Instruments stand on this floor in a rover's cage, with up to 10 kg of extra load in the middle. It lies on a frame of 30 mm slotted profile, 340 x 450 mm outside. Corner posts stand on the frame: 30 x 30 in front, 30 wide and 60 long at the rear. From the front edge at mid-width, x to the left, M6 bolts come through at (±110, 15) and (±110, 435), and M6 slot screws at (43, 15), (73, 15), (155, 243) and (155, 343). A converter takes M4 screws from below at (7, 132) and (-83, 132). A cover round (-38, 132) has four M4 screws on a 208 mm circle at 45°, and a tray has M5 screws at (57, 70) and (121, 204), all driven from above. An 11 mm screw head hangs under the tray at (121, 114). It is damp; 25 a year.

The floor is a flat sheet with many holes, so laser cutting makes it in one step. I use 5052 aluminium, 3 mm thick, anodised black against the damp. Resting on rails 280 mm apart, it sags about 0.7 mm under 10 kg in the middle.

It measures 336 x 446 mm, 2 mm inside the frame all round. Four corner notches clear the posts by 1 mm, so the plate can be lowered between them.

The cover's and the tray's screws are driven from above, where nobody can hold a nut below. Their holes are sized for pressed-in nuts: 5.4 mm for M4 and 6.4 mm for M5. The other screws get plain clearance holes. Two more M6 holes on the right-hand rail hold that side down. A 13 mm hole lets the hanging screw head sink in, so the tray lies flat.

The part in build123d (millimetres):

```python
"""Floor plate. Its y = 0 lies 178 mm behind the frame's front edge, and its underside on z = 0."""

import math
from build123d import *

RAIL_X = 110
BAR = 30
CAGE_W = 340
CAGE_L = 450
CAGE_FRONT = -178
CAGE_BACK = CAGE_FRONT + CAGE_L
POST_X, FRONT_Y, BACK_Y = (CAGE_W - BAR) / 2, CAGE_FRONT + BAR / 2, CAGE_BACK - BAR / 2
PLATE_T = 3
GAS_X = 58
GAS_PITCH = 30
DUST_X = 121
DUST_Y = -64
TRAY_SCREWS = [(0, 90), (-64, -44)]
DRUM_AT = (-38, -46)
DRUM_PCD = 208
DRUM_EARS = (4, 45)
CONVERTER_PITCH = 90
ROUTER_Y = 115
STAND_PITCH = 100
CLEAR = {3: 3.4, 4: 4.5, 5: 5.5, 6: 6.6, 6.35: 6.8, 8: 8.5}  # clearance holes
CLINCH_HOLE = {3: 4.2, 4: 5.4, 5: 6.4, 6: 8.75}


def outline(points, plane=Plane.XY):
    """A closed sketch through (u, v) or (u, v, corner radius)."""
    with BuildSketch(plane) as sketch:
        Polygon(*[p[:2] for p in points], align=None)
        for p in points:
            if len(p) > 2 and p[2]:
                fillet(sketch.vertices().sort_by_distance((p[0], p[1], 0))[0], p[2])
    return sketch.sketch


def both_sides(half):
    """A symmetric outline from its half on +u."""
    return [*half, *[(-p[0], *p[1:]) for p in reversed(half)]]


def ring(d, count, start=0):
    return [(d / 2 * math.cos(a), d / 2 * math.sin(a)) for k in range(count) for a in [math.radians(start + 360 * k / count)]]


def holes(points, d, plane=Plane.XY):
    """A sketch of round holes."""
    with BuildSketch(plane) as sketch:
        with Locations(*points):
            Circle(d / 2)
    return sketch.sketch


CAGE_BOLTS = [(s * RAIL_X, y) for s in (1, -1) for y in (FRONT_Y, BACK_Y)]
GAS_SCREWS = [(GAS_X + s * GAS_PITCH / 2, FRONT_Y) for s in (1, -1)]
STAND_SCREWS = [(POST_X, ROUTER_Y + s * STAND_PITCH / 2) for s in (1, -1)]
FLOOR_SCREWS = [(-POST_X, -60), (-POST_X, 140)]
DRUM_SCREWS = [(DRUM_AT[0] + x, DRUM_AT[1] + y) for x, y in ring(DRUM_PCD, *DRUM_EARS)]
CONVERTER_SCREWS = [(DRUM_AT[0] + s * CONVERTER_PITCH / 2, DRUM_AT[1]) for s in (1, -1)]
TRAY_NUTS = [(DUST_X + x, DUST_Y + y) for x, y in TRAY_SCREWS]

edge, notch = CAGE_W / 2 - 2, CAGE_W / 2 - BAR - 1
half = [
    (notch, CAGE_FRONT + 2, 2), (notch, CAGE_FRONT + BAR + 1, 2), (edge, CAGE_FRONT + BAR + 1, 2),
    (edge, CAGE_BACK - 2 * BAR - 1, 2), (notch, CAGE_BACK - 2 * BAR - 1, 2), (notch, CAGE_BACK - 2, 2),
]
with BuildPart() as plate:
    extrude(outline(both_sides(half)), PLATE_T)
    for points, d in ((CAGE_BOLTS + GAS_SCREWS + STAND_SCREWS + FLOOR_SCREWS, CLEAR[6]), (CONVERTER_SCREWS, CLEAR[4]), (DRUM_SCREWS, CLINCH_HOLE[4]), (TRAY_NUTS, CLINCH_HOLE[5])):
        extrude(holes(points, d), PLATE_T, mode=Mode.SUBTRACT)
    extrude(holes([(DUST_X, DUST_Y)], 13), PLATE_T, mode=Mode.SUBTRACT)  # takes the screw head that hangs under the tray

result = plate.part
```
